On each side of a robot's body, suspension arms hinge on brackets of this kind, 1,600 of them a year. A bracket stands on a flat, 3 mm steel wall and holds one end of a lower and one end of an upper arm.

From the wall's face and lower edge, the lower pivot lies 16 mm out and 12 mm up, the upper one 23 mm out and 90 mm up. Both turn on M8 bolts that run along the wall, through pivot stacks 29.9 mm wide. The arms are 20 mm thick, reach 11 mm behind their pivots, and swing about 22 degrees up and 8 down.

In a laden kerb strike the lower pivot takes about 1 kN across its bolt and the upper 0.6 kN; either may also take 430 N along it. A replacement must put the pivots back within 0.1 mm, in a yard, after mud and salt.

One channel for both pivots fixes their spacing in a single piece. It is laser-cut from 3 mm S235, folded to 36.2 mm outside and 30.2 inside, and 119 mm tall. The 29.9 mm stacks slide in before their bolts draw the cheeks together.

Across the bolt, 1 kN on two 3 mm cheeks bears 1,000/(2 x 3 x 8) = 21 MPa. The push along the upper bolt is worse: 430 N x 23 mm is 9.9 N m. If 60 mm of each cheek works, the modulus is 180 mm³ and the stress 55 MPa, which S235 bears easily.

The outer edge slopes to follow the two pivots and stays about 11 mm or more from each bolt's centre. Two 9 mm holes take M8 screws, whose clearance can't place the bracket. Two 5 mm dowel holes do that. They are reamed in the jig that drills the 8.1 mm pivot holes in line after bending.

CAD program (CadQuery, mm):

```python
"""Pivot bracket. A channel on the body's side (y = 0) for one upper and one lower wishbone pivot.

z counts from the ground, so the wall's lower edge lies at z = 153. BODY_Y and the y of both pivots count from the robot's centre plane.
"""

import cadquery as cq

BODY_Y = 105
BEND_R = 3
LOWER_PIVOT = (121, 165)
UPPER_PIVOT = (128, 243)
BRACKET_W, BRACKET_T, BRACKET_Z, BRACKET_SCREW_Z = 36.2, 3, (153, 272), (177, 263)  # 30.2 inside, so that the 29.9 pivot stacks slide in
DOWEL_D = 5
DOWEL_Z = (191, 235)

CLEAR = {3: 3.4, 4: 4.5, 5: 5.5, 6: 6.6, 8: 9}

w, (z0, z1) = BRACKET_W / 2, BRACKET_Z
(ly, lz), (uy, uz) = [(y - BODY_Y, z) for y, z in (LOWER_PIVOT, UPPER_PIVOT)]


def bent_block(width, y, radius):
    """A block from y outwards, with its two upright edges at y rounded."""
    return (
        cq.Workplane("XY", origin=(0, y, z0))
        .box(width, 40, z1 - z0, centered=(True, False, False))
        .edges("|Z and <Y")
        .fillet(radius)
    )


channel = bent_block(BRACKET_W, 0, BEND_R + BRACKET_T).cut(
    bent_block(BRACKET_W - 2 * BRACKET_T, BRACKET_T, BEND_R)
)

# side outline as (y, z, corner radius)
outline = [(-1, z0, 0), (ly + 11, z0, 8), (uy + 11.5, uz + 8, 10), (17, z1, 3), (-1, z1, 0)]
side = cq.Workplane("YZ").polyline([(y, z) for y, z, r in outline]).close().extrude(w + 1, both=True)
for y, z, r in outline:
    if r:
        side = side.edges(cq.selectors.NearestToPointSelector((0, y, z))).fillet(r)

bracket = channel.intersect(side)
bracket = bracket.cut(
    cq.Workplane("YZ").pushPoints([(ly, lz), (uy, uz)]).circle(8.1 / 2).extrude(w, both=True)
)
for heights, d in ((BRACKET_SCREW_Z, CLEAR[8]), (DOWEL_Z, DOWEL_D)):
    bracket = bracket.cut(
        cq.Workplane("XZ").pushPoints([(0, z) for z in heights]).circle(d / 2).extrude(-BRACKET_T)
    )

result = bracket
```
